This is the frame of a solar toy car whose body is an empty drink can. Datum: middle of the rear axle; x right, y forward, z up. The floor is at z −27; keep 10 mm clear.

- Axles: 2 mm, along x, at y 0 and 150. Wheel hubs end at x ±41.1 rear, ±27.7 front.
- Motor: 24.4 × 12.3, axis at y 13.2, front face at z 12.5, shaft down. Its cover seats at z 20.2, with screws at x ±17.75.
- Layshaft: 1.5 mm, along x at y 13.2, z −2.8; 1.65 mm grip under a head at x 11.7. Its 17.6 mm wheel runs between faces at x ±7.2.
- Axle gear: 23.7 across, hub from x −9.6 to 5.8.
- Can: 66.2 × 115.5, axis z 26.1, rim at y 27.15; rim bore 52, seam 55 × 2.7, neck 52.8, base dome 10.2 deep.

Stock screws: 2.3 mm, 6, 12 and 16 long. A child leans on the can with 10 N. Yearly need: 100,000.

One ABS moulding carries everything, so that the gear centres depend on a single tool. It pulls straight up and down. The axle bearings are 2.2 mm slots opening alternately up and down, and only three side pins are needed, for the two layshaft holes and the front screw. The layshaft holes are chamfered on their outer mouths only: on the inner mouth of the left one, a chamfer would be a 0.2 mm undercut, which neither the cores nor the side pin can draw clear of. The layshaft's 0.8 mm point finds the 1.57 mm hole without it.

The motor drops into a 24.6 mm well. The gear pocket is open below, to let gears in and oil reach them.

The can lies on a spine 13 mm wide and 5 mm deep, ribbed underneath. With 10 N at mid-span the moment is 375 N mm; on about 21 mm³ that is 18 MPa, under half of yield. A lip reaches 2.4 mm into the can's rim, and the 12 mm screw rises behind the seam to keep it there. The 16 mm screw passes through a front lug and meets the dome about 0.8 mm before its head seats, which springs the can tight.

Four small pins stand between the ears at the axle tips.

CAD program (CadQuery, mm):

```python
"""Chassis."""

from math import cos, radians, sin, tan
import cadquery as cq

WALL = 1.4
DRAFT = 1.0
FINE_DRAFT = 0.6  # bores, ribs and deep walls
LEAD_IN = 0.3
EDGE_R = 0.3
RUNNING_PLAY = 0.2
WHEELBASE = 150
AXLE_D = 2
BEARING_D = AXLE_D + RUNNING_PLAY
KEEL = -12  # underside of hood and spine
BLOCK_W, BLOCK_REAR, BLOCK_FRONT, BLOCK_LOW, BLOCK_TOP, BLOCK_R = 43, -6.2, 16.8, -1.4, 10.8, 1.5
HOOD_W, HOOD_R = 17.4, 13.9
SKIRT_FRONT, SKIRT_R = -1.5, 3
POCKET_W, POCKET_WALL = 20, 1.7
MOTOR_Y, SEAT_Z = 13.2, 12.5
WELL_D, WELL_BORE, WELL_TOP = 28, 24.6, 20.2  # takes a motor of the 300 size
FLOOR_SLOT_END, CROSS_SLOT_W = 23, 5.4
POST_X, POST_D, WEB_W = 17.75, 7, 4
POST_CORE_D = 3.8
LAY_Z, LAY_BOSS_D, LAY_GAP, CHEEK_REAR, CHEEK_LOW = -2.8, 4.2, 14.4, 9.5, -9.5
REAR_TIP, FRONT_TIP = 40.7, 27.3
BEAM_W, BEAM_LOW, BEAM_TOP, CHANNEL_W = 8, -2.7, 2.5, 5.4
GUSSET_TOP, GUSSET_FOOT = 6.8, 28.5
EAR_T, EAR_GAP, EAR_TOP, EAR_SILL = 1.5, 5.8, 9.2, -1.1
SHELL_PIN_D, SHELL_PIN_Z, SHELL_PIN_L = 2.4, 6, 4.9
SPINE_W, SPINE_TOP, SPINE_RIB, SPINE_RIBS = 13, -7, 1.4, (44, 93, 141)
LIP_W, LIP_ROOT, LIP_END, LIP_LOW, LIP_T, LIP_SLOPE = 4.8, 27.45, 29.6, 0.4, 1.8, 15  # its sloping underside takes rim bores from 51.7
NECK_SCREW_Y, NECK_BOSS_D, NECK_SEAT = 32.2, 4.8, -12.6  # seated, the screw stands behind the can's seam, 0.3 clear of the neck
WING_TOP, WING_KNEE, WING_RISE = 1.5, 13, 4.5
LUG_W, LUG_Z, LUG_RECESS = 8, 7.8, 0.8  # the long screw meets the dome before it seats in its recess, and springs lug and spine
SHORT_SCREW = 6
PILOT_D = 1.8
COUNTERBORE_D = 4.8
LAY_HOLE_D = 1.57
LAY_LEAD_IN = 0.2
CHEEK_X = POCKET_W / 2 + POCKET_WALL
SIDES = (-1, 1)


def lean(height, angle=DRAFT):
    """How far a drafted wall leans in over a height."""
    return abs(height) * tan(radians(angle))


def block(x, y, z, r=0, angle=DRAFT):
    """A drafted block. It spans x and y at z[0] and narrows toward z[1]; r rounds its upright corners."""
    plane = cq.Plane(origin=(sum(x) / 2, sum(y) / 2, z[0]), xDir=(1, 0, 0), normal=(0, 0, z[1] - z[0]))
    outline = cq.Sketch().rect(abs(x[1] - x[0]), abs(y[1] - y[0]))
    if r:
        outline = outline.vertices().fillet(r)
    return cq.Workplane(plane).placeSketch(outline).extrude(abs(z[1] - z[0]), taper=angle)


def post(d, z, at=(0, 0), angle=DRAFT):
    """A drafted round post, d across at z[0] and narrowing toward z[1]."""
    height = z[1] - z[0]
    return cq.Workplane(obj=cq.Solid.makeCone(
        d / 2, d / 2 - lean(height, angle), abs(height), cq.Vector(*at, z[0]), cq.Vector(0, 0, height)))


def lead_in(d, z, way, at=(0, 0), size=LEAD_IN):
    """The chamfer at the mouth of a hole that opens toward way (1 up, -1 down)."""
    return post(d + 2 * size, (z, z - way * 1.5 * size), at, 45)


def rod(d, start, end):
    axis = cq.Vector(*end) - cq.Vector(*start)
    return cq.Workplane(obj=cq.Solid.makeCylinder(d / 2, axis.Length, cq.Vector(*start), axis))


def slab(points, y):
    """An outline of (x, z) points, extruded over the span y."""
    return cq.Workplane("XZ", origin=(0, y[0], 0)).polyline(points).close().extrude(y[0] - y[1])


def arch(w, low, top, x, y=0, angle=FINE_DRAFT):
    """A drafted, round-topped section w wide, extruded over the span x."""
    spring, foot = top - w / 2, w / 2 + lean(top - w / 2 - low, angle)
    return (
        cq.Workplane("YZ", origin=(min(x), 0, 0))
        .moveTo(y - w / 2, spring)
        .lineTo(y - foot, low)
        .lineTo(y + foot, low)
        .lineTo(y + w / 2, spring)
        .threePointArc((y, top), (y - w / 2, spring))
        .close()
        .extrude(abs(x[1] - x[0]))
    )


def across(width, centre=0):
    return centre - width / 2, centre + width / 2


def flip(span, side):
    return tuple(side * v for v in span)


def hood_shape(radius, width, front, low):
    """The gear hood, or the room in it: round about the rear axle."""
    return (
        cq.Workplane("YZ")
        .moveTo(-radius, 0)
        .lineTo(-radius - lean(low), low)
        .lineTo(front, low)
        .lineTo(front, radius)
        .lineTo(0, radius)
        .threePointArc((-radius * sin(radians(45)), radius * cos(radians(45))), (-radius, 0))
        .close()
        .extrude(width, both=True)
        .intersect(block(across(width), (-2 * radius, front), (low, 2 * radius), angle=FINE_DRAFT))
    )


def ears(tip):
    """Front outline of the two ears at an axle's tip, from the outside in."""
    slope = lean(EAR_TOP - BEAM_LOW, FINE_DRAFT)
    outer, inner = tip - EAR_T, tip - EAR_T - EAR_GAP
    return [(tip, BEAM_LOW), (tip - slope, EAR_TOP + 1), (outer + slope, EAR_TOP + 1), (outer, EAR_SILL),
            (inner, EAR_SILL), (inner - slope, EAR_TOP + 1), (inner - EAR_T + slope, EAR_TOP + 1)]


def inner_ear(tip):
    return tip - 2 * EAR_T - EAR_GAP


def axle_beam(outline, tip, root, y):
    """The right half of an axle beam: a channel with a saddle under the axle, and two ears."""
    ear = inner_ear(tip)
    return (
        slab(outline, across(2 * BEAM_W, y))
        .intersect(arch(BEAM_W, KEEL, EAR_TOP, (0, tip + 1), y))
        .cut(block((root, ear + 0.1), across(CHANNEL_W, y), (EAR_TOP + 1, BLOCK_LOW), angle=FINE_DRAFT))
        .union(block((ear - 4, ear - 2), across(CHANNEL_W + 1, y), (BLOCK_LOW - 0.5, 0)))  # saddle
        .cut(rod(BEARING_D, (ear - 5, y, 0), (ear - 1, y, 0)))
    )


def lip_window():
    """The window in the spine under the can's lip; its roof is the lip's sloping underside."""
    above = (
        cq.Workplane("XY")
        .rect(4 * LIP_W, 4 * LIP_W)
        .extrude(4 * LIP_W)
        .rotate((0, 0, 0), (1, 0, 0), LIP_SLOPE)
        .translate((0, LIP_ROOT, LIP_LOW))
    )
    return block(across(LIP_W + 1.4), (LIP_ROOT - 0.5, LIP_END + 0.4), (KEEL - 1, LIP_LOW + LIP_T), 0.5, FINE_DRAFT).cut(above)


def chassis_rooms():
    """The hollows that open downward."""
    low, roof, half = KEEL - 1, BLOCK_TOP - WALL, POCKET_W / 2
    front_room = post(WELL_D - 2 * WALL - 0.2, (low, SEAT_Z - WALL), (0, MOTOR_Y), FINE_DRAFT).intersect(
        block(across(2 * WELL_D), (BLOCK_FRONT + WALL + 0.2, 3 * WELL_D), (low, SEAT_Z), angle=FINE_DRAFT))
    rooms = [block(across(POCKET_W + 0.4), (BLOCK_REAR + WALL, BLOCK_FRONT + 3), (low, roof), angle=FINE_DRAFT), front_room,
             hood_shape(SEAT_Z, HOOD_W - 2 * WALL, FLOOR_SLOT_END, low),
             arch(BEARING_D, BEAM_LOW - 1, BEARING_D / 2, across(BLOCK_W + 1)),
             arch(BEARING_D, low, BEARING_D / 2, across(LUG_W + 1), WHEELBASE),
             block(across(LUG_W - 2 * WALL), across(CHANNEL_W, WHEELBASE), (low, LUG_Z - 3), angle=FINE_DRAFT),
             block(across(SPINE_W - 2 * WALL), across(CHANNEL_W + 0.2, WHEELBASE), (low, BLOCK_LOW - WALL)),
             lip_window()]
    for side in SIDES:
        rooms.append(post(POST_CORE_D, (roof - 1, WELL_TOP - SHORT_SCREW), (side * POST_X, MOTOR_Y)))
        rooms.append(block(flip((half + POCKET_WALL, BLOCK_W / 2 - WALL), side), (BLOCK_REAR + WALL, BLOCK_FRONT - WALL), (BLOCK_LOW, roof), 1.5))
        rooms.append(block(flip((SPINE_W / 2 + 0.3, inner_ear(FRONT_TIP) - 1.5), side), across(CHANNEL_W + 0.2, WHEELBASE), (low, BLOCK_LOW - WALL)))
        for tip, y in ((REAR_TIP, 0), (FRONT_TIP, WHEELBASE)):
            rooms.append(arch(BEARING_D, low, BEARING_D / 2, flip((inner_ear(tip) - 0.6, tip + 0.6), side), y))
            rooms.append(block(flip((tip - EAR_T - SHELL_PIN_L - 0.5, tip - EAR_T + 0.4), side), across(SHELL_PIN_D + 1.2, y), (low, SHELL_PIN_Z), angle=FINE_DRAFT))
    return rooms


def neck_boss():
    return post(NECK_BOSS_D, (SPINE_TOP, NECK_SEAT), (0, NECK_SCREW_Y))


def spine_cells():
    """The cells between the ribs under the spine."""
    ends = [LIP_ROOT + 1, *SPINE_RIBS, WHEELBASE - BEAM_W / 2]
    cells = cq.Workplane("XY")
    for start, end in zip(ends, ends[1:]):
        cells = cells.union(block(across(SPINE_W - 2 * WALL), (start + SPINE_RIB / 2, end - SPINE_RIB / 2), (KEEL, SPINE_TOP - WALL), 0.4))
    return (
        cells
        .cut(block(across(SPINE_RIB - 0.2), (NECK_SCREW_Y, SPINE_RIBS[-1]), (SPINE_TOP, KEEL)))
        .cut(neck_boss())
    )


def cross_slot():
    """Opens the well's floor over the layshaft's bosses."""
    return block(across(POCKET_W + 0.8), across(CROSS_SLOT_W, MOTOR_Y), (SEAT_Z, LAY_Z), angle=FINE_DRAFT)


def layshaft_hole(side):
    """Chamfered at its outer mouth only; at the inner one a chamfer would be an undercut."""
    mouth = (
        lead_in(LAY_HOLE_D, 0, 1, size=LAY_LEAD_IN)
        .rotate((0, 0, 0), (0, 1, 0), side * 90)
        .translate((side * CHEEK_X, MOTOR_Y, LAY_Z))
    )
    return rod(LAY_HOLE_D, (side * LAY_GAP / 2, MOTOR_Y, LAY_Z), (side * (CHEEK_X + 0.5), MOTOR_Y, LAY_Z)).union(mouth)


def lug_hole():
    return rod(PILOT_D, (0, WHEELBASE - BEAM_W / 2 - 0.2, LUG_Z), (0, WHEELBASE + BEAM_W, LUG_Z)).union(
        rod(COUNTERBORE_D, (0, WHEELBASE + BEAM_W / 2 - LUG_RECESS, LUG_Z), (0, WHEELBASE + BEAM_W, LUG_Z)))


def make_chassis():
    half, cheek = BLOCK_W / 2, CHEEK_X
    gear_block = (
        block((-half, half), (BLOCK_REAR, MOTOR_Y + BLOCK_R), (BLOCK_LOW, BLOCK_TOP), BLOCK_R)
        .faces(">Z").edges().fillet(0.4)
    )
    hood = (
        hood_shape(HOOD_R, HOOD_W, MOTOR_Y, KEEL)
        .edges().filter(lambda e: abs(e.Center().x) > 1 and e.Center().z > KEEL + 1 and e.Center().y < MOTOR_Y - 1)
        .fillet(0.5)
        .cut(block(across(2 * HOOD_W), (BLOCK_REAR + 1, 3 * MOTOR_Y), (KEEL, BLOCK_TOP - 1)))
    )
    well = (
        post(WELL_D + 2 * lean(WELL_TOP - KEEL, FINE_DRAFT), (KEEL, WELL_TOP), (0, MOTOR_Y), FINE_DRAFT)
        .cut(block(across(2 * WELL_D), (-WELL_D, BLOCK_FRONT + 0.3), (KEEL, BLOCK_LOW)))
    )
    skirt = (
        block(across(2 * cheek - 0.2), (BLOCK_REAR + 0.02, SKIRT_FRONT), (BLOCK_LOW, KEEL), angle=FINE_DRAFT)
        .faces("<Z").edges(">Y").fillet(SKIRT_R)
    )
    spine = (
        block(across(SPINE_W), (MOTOR_Y + WELL_BORE / 2 - 2, WHEELBASE - CHANNEL_W / 2), (KEEL, SPINE_TOP))
        .faces(">Z").edges("|Y").fillet(0.8)
    )
    rear_ear, front_ear = inner_ear(REAR_TIP), inner_ear(FRONT_TIP)
    outrigger = axle_beam([(half - 0.5, BEAM_LOW), *ears(REAR_TIP), (rear_ear, BEAM_TOP), (GUSSET_FOOT, BEAM_TOP), (half - 0.5, GUSSET_TOP)], REAR_TIP, half - 1, 0)
    wing = axle_beam([(0, KEEL), (SPINE_W / 2 + 0.1, KEEL), (SPINE_W / 2 + 0.2, SPINE_TOP), *ears(FRONT_TIP), (front_ear, WING_RISE), (WING_KNEE, WING_TOP), (0, WING_TOP)],
                     FRONT_TIP, LUG_W / 2 - 0.5, WHEELBASE)
    lug = (
        arch(LUG_W, BLOCK_LOW - 1, LUG_Z + LUG_W / 2, across(2 * BEAM_W))
        .rotate((0, 0, 0), (0, 0, 1), 90)
        .translate((0, WHEELBASE, 0))
        .intersect(block(across(2 * LUG_W), across(BEAM_W + 0.1, WHEELBASE), (BLOCK_LOW - 1, 2 * LUG_Z), angle=FINE_DRAFT))
    )

    chassis = gear_block
    for part in (hood, well, skirt, spine, lug, neck_boss()):
        chassis = chassis.union(part)
    chassis = (
        chassis
        .union(block((-POST_X, POST_X), (MOTOR_Y - 1, BLOCK_FRONT), (BLOCK_LOW, BLOCK_TOP)))
        .union(block((-POST_X, POST_X), across(WEB_W, MOTOR_Y), (BLOCK_TOP, WELL_TOP)))
        .union(block(across(2 * cheek), (CHEEK_REAR, BLOCK_FRONT + 1), (BLOCK_LOW, CHEEK_LOW), angle=FINE_DRAFT))
        .union(block(across(LIP_W), (LIP_ROOT - 1, LIP_END), (LIP_LOW, LIP_LOW + LIP_T), 0.6))  # reaches inside the can's rim
    )
    for side in SIDES:
        chassis = chassis.union(post(POST_D + 2 * lean(WELL_TOP - BLOCK_LOW), (BLOCK_LOW, WELL_TOP), (side * POST_X, MOTOR_Y)))
    chassis = chassis.faces(">Z").edges().fillet(EDGE_R)  # the seam under the cover
    for beam in (outrigger, wing):
        chassis = chassis.union(beam).union(beam.mirror("YZ"))
    for room in (*chassis_rooms(), spine_cells(), cross_slot()):
        chassis = chassis.cut(room)
    chassis = (
        chassis
        .cut(post(WELL_BORE + 2 * lean(WELL_TOP - SEAT_Z, FINE_DRAFT), (WELL_TOP, SEAT_Z), (0, MOTOR_Y), FINE_DRAFT))
        .cut(lead_in(WELL_BORE + 0.1, WELL_TOP, 1, (0, MOTOR_Y)))
    )
    for side in SIDES:
        chassis = (
            chassis
            .union(rod(LAY_BOSS_D, (side * LAY_GAP / 2, MOTOR_Y, LAY_Z), (side * (cheek - 0.8), MOTOR_Y, LAY_Z)))
            .cut(layshaft_hole(side))
            .cut(rod(PILOT_D, (side * POST_X, MOTOR_Y, 0), (side * POST_X, MOTOR_Y, WELL_TOP)))
            .cut(lead_in(PILOT_D, WELL_TOP, 1, (side * POST_X, MOTOR_Y)))
        )
        for tip, y in ((REAR_TIP, 0), (FRONT_TIP, WHEELBASE)):
            chassis = chassis.union(rod(SHELL_PIN_D, (side * (tip - EAR_T / 2), y, SHELL_PIN_Z), (side * (tip - EAR_T - SHELL_PIN_L), y, SHELL_PIN_Z)))
    return (
        chassis
        .cut(rod(PILOT_D, (0, NECK_SCREW_Y, NECK_SEAT), (0, NECK_SCREW_Y, SPINE_TOP)))
        .cut(lead_in(PILOT_D, NECK_SEAT, -1, (0, NECK_SCREW_Y)))
        .cut(lug_hole())
    )


result = make_chassis()
```
